A pneumatic gripper with two jaws picks metal parts, 70 to 85 mm wide and up to 2 kg, from a feeder; each jaw carries one of these. The jaw's face is 24 mm long in the direction of travel and 20 mm wide, with two M4 threads 12 mm apart along the travel. Its centre is 30 mm from the gripper's axis when open and moves 10 mm inward. The part is held about 78 mm in front of the jaw's face, and the space behind its edge should stay free. Each jaw pushes with 70 N, and 95 N at most. The parts are slightly oily and must not slip. With two to a gripper, 3,000 are used each year.

The jaws' positions set the crank. To open wider than 85 mm from jaws only 60 mm apart, each finger must lean outward. Its gripping face sits 14 mm outside the jaw's centre, so the gap runs from 88 to 68 mm.

The finger is milled from a 6061-T6 block, 20 mm thick, because its outline can be cut in one clamping. A 10 mm foot lies on the jaw and has two 4.5 mm screw holes. An upright, also 10 mm thick, reaches 82 mm forward.

At the jaw's edge, 95 N bends the foot with 95 × 73 = 6,900 N mm. Over 20 × 10² / 6 = 333 mm³ that is 21 MPa, so it stays light and stiff.

Only the last 8 mm touch the part; this tip stands 6 mm proud, which keeps the space behind free. Aluminium is too soft to bite into metal parts: at a friction of about 0.1 two bare tips would hold 2 × 70 × 0.1 = 14 N, and a 2 kg part weighs 20 N, so the heaviest parts would slip. The outer 4 mm of the tip are therefore a hardened steel plate, 20 × 8 × 4 mm, with pointed teeth 2 mm apart. At a friction of 0.3 such teeth hold 42 N, though they leave small marks. That leaves 22 N to speed up a 2 kg part, so the arm may lift it with 11 m/s² at most.

The plate is a piece of its own, asked of the gripper's designer: tool steel of 58 HRC, with teeth 1 mm high within its 4 mm, and two countersunk holes 12 mm apart that keep the screws' heads below the teeth. The finger has the flat seat for it and two M3 threads, 6 mm deep; countersunk M3 × 8 screws reach 5 mm into them. Inner corners have a 4.5 mm radius, so a sturdy cutter can reach them.

The model, in build123d:

```python
"""Finger. The origin lies on the jaw's face, midway between the screws in x and at one side of the finger in z."""

from collections import namedtuple
from build123d import *

PITCH = {2.5: 0.45, 3: 0.5, 4: 0.7, 5: 0.8, 8: 1.25, 12: 1.75, 20: 1}
CLEAR = {2.5: 2.9, 3: 3.4, 4: 4.5, 5: 5.5, 8: 9, 12: 13.5}
Holes = namedtuple("Holes", "plane points d depth kind")  # kind: drill, flat, sink, ream, tap, or tap through


def plane(origin, x_dir, z_dir):
    return Plane(origin=origin, x_dir=x_dir, z_dir=z_dir)


X, Y, Z = Vector(1, 0, 0), Vector(0, 1, 0), Vector(0, 0, 1)
JAW = (24, 20, 6)
FINGER_H, FINGER_T, FINGER_L, FINGER_OUT = 20, 10, 82, 30
FINGER_TIP, TIP_PLATE_T = (6, 8), 4  # the tip's height includes a hardened plate with teeth, a piece of its own


def drill(*groups):
    """Holes below their plane. A blind thread's core hole goes four pitches deeper, a reamed hole's a millimetre."""
    tools = []
    for at, points, d, depth, kind in groups:
        profile = [(d / 2, 0), (d / 2, -depth)]
        if kind == "tap":
            profile += [((d - PITCH[d]) / 2, -depth), ((d - PITCH[d]) / 2, -depth - 4 * PITCH[d])]
        if kind == "ream":
            profile += [(d / 2 - 0.1, -depth), (d / 2 - 0.1, -depth - 1), (0.3, -depth - 1 - 0.17 * d)]
        if kind == "sink":
            profile = [(d, 0), (d / 2, -d / 2), (d / 2, -depth)]
        outline = Wire.make_polygon([(r, 0, z) for r, z in [(0, 0), *profile, (0, profile[-1][1])]])
        tool = Solid.revolve(Face(outline), 360, Axis.Z)
        tools += [tool.moved(at.location * Pos(*point[:2]) * Rot(0, 0, 20)) for point in points]
    add(tools, mode=Mode.SUBTRACT)


JAW_SCREWS = [(-6, 0), (6, 0)]
FINGER_ROUND = 4.5
FINGER_FACE = plane((FINGER_OUT - FINGER_T - FINGER_TIP[0], FINGER_L - FINGER_TIP[1] / 2, FINGER_H / 2), Y, -X)  # at the points of the plate's teeth
TIP_PLATE_SEAT = FINGER_FACE.offset(-TIP_PLATE_T)
TIP_PLATE_THREADS = Holes(TIP_PLATE_SEAT, [(0, -6), (0, 6)], 3, 6, "tap")  # for countersunk screws M3x8
FINGER_HOLES = Holes(plane((0, FINGER_T, FINGER_H / 2), X, Y), JAW_SCREWS, CLEAR[4], FINGER_T, "drill")


def finger_outline():
    """x points away from the work, y forward."""
    inner, tip = FINGER_OUT - FINGER_T, TIP_PLATE_SEAT.origin.X
    hollow = [(inner, FINGER_L - 14), (inner, FINGER_T + 5), (inner - 5, FINGER_T)]
    with BuildSketch() as outline:
        Polygon((-JAW[0] / 2, 0), (inner - 1, 0), (FINGER_OUT, FINGER_T + 1), (FINGER_OUT, FINGER_L - 2), (FINGER_OUT - 2, FINGER_L), (tip, FINGER_L), (tip, FINGER_L - FINGER_TIP[1]),
                *hollow, (-JAW[0] / 2, FINGER_T), align=None)
        fillet([outline.vertices().sort_by_distance(point)[0] for point in hollow], FINGER_ROUND)
    return outline.sketch


with BuildPart() as finger:
    with BuildSketch():
        add(finger_outline())
    extrude(amount=FINGER_H, dir=Z)
    drill(FINGER_HOLES, TIP_PLATE_THREADS)

result = finger.part
```
